This part holds a front wheel bearing on the steering knuckle. Datum is the knuckle's outboard face, on the wheel's axis.

The knuckle is a 10 mm plate with a 52 mm bore and four 9 mm holes on a 75 circle, at 45° to the kingpin, which leans 4° from the vertical. M8 × 20 screws come through them from inboard. The bearing is a sealed double-row unit, 60 outside and 37 wide, with its inboard face at the datum. Its outer ring needs a press fit and must not creep either way. A rotating hub shoulder of 38 diameter meets the inner ring from outboard, the brake disc starts at 52, its screw heads at 47.6, and a speed sensor stands outside a radius of 52. Above and below, the ball joints' studs end 38 from the wheel's axis, and their nuts start 13 outboard of the datum.

Worst tilting moment from the tyre is 590 N m. Water and brake dust reach it. Quantity: 200 a year, two per vehicle.

The knuckle's bore is smaller than the bearing, so the plate itself can stop the bearing inboard. The housing only needs a lip at the outboard end: 3 mm thick, with a 52 mm bore that clears the hub's shoulder. No retaining ring is needed.

I turn it from C45 billet. The seat is 59.97 mm for the press fit, and is cut in one chucking with the lip's face so that the bearing sits square. The body is 68 mm outside, a 4 mm wall, which leaves 4 to the ball studs. It is 40 long, which leaves 12 to the disc and 7.6 to its screw heads.

A flange of 90 × 12 takes the four M8 threads, stays inside the sensor and leaves 1 to the ball studs' nuts. Tilting about its edge, 590 N m puts 4.0 kN on the worst screw, well within an M8. It is zinc plated with the seat masked.

CAD program (FreeCAD, mm):

```python
"""Bearing housing. z points outboard from the knuckle's web."""

import math
import FreeCAD as App
import Part
from FreeCAD import Vector

BEARING, HOUSING_D, HOUSING_FLANGE, HOUSING_SCREW_R, HOUSING_LIP = (30, 60, 37), 68, (90, 12), 37.5, (52, 3)
BEARING_GRIP = 0.03  # interference of the bearing's seat, on the diameter


def ring_of(radius, count, start=0):
    return [(radius * math.cos(a), radius * math.sin(a)) for a in (math.radians(start + 360 * k / count) for k in range(count))]


def boss(d, span, points=((0, 0),)):
    """Round bosses at the points of a plane, between two heights over it."""
    return [Part.makeCylinder(d / 2, abs(span[1] - span[0]), Vector(u, v, min(span))) for u, v in points]


def bore(shape, d, span, points=((0, 0),)):
    return shape.cut(boss(d, span, points))


def half_section(*points):
    """Points (radius, z) as a face to revolve about z."""
    corners = [Vector(r, 0, z) for r, z in points]
    return Part.Face(Part.makePolygon(corners + corners[:1]))


seat, width, (flange_d, flange_t), (lip_d, lip_t) = (BEARING[1] - BEARING_GRIP) / 2, BEARING[2], HOUSING_FLANGE, HOUSING_LIP
section = half_section((seat + 0.5, 0), (flange_d / 2, 0), (flange_d / 2, flange_t), (HOUSING_D / 2, flange_t), (HOUSING_D / 2, width + lip_t),
                       (lip_d / 2, width + lip_t), (lip_d / 2, width), (seat, width), (seat, 0.5))
part = section.revolve(Vector(0, 0, 0), Vector(0, 0, 1), 360)
part = bore(part, 8, (0, flange_t), ring_of(HOUSING_SCREW_R, 4, 45))

result = part
Part.show(result)
```
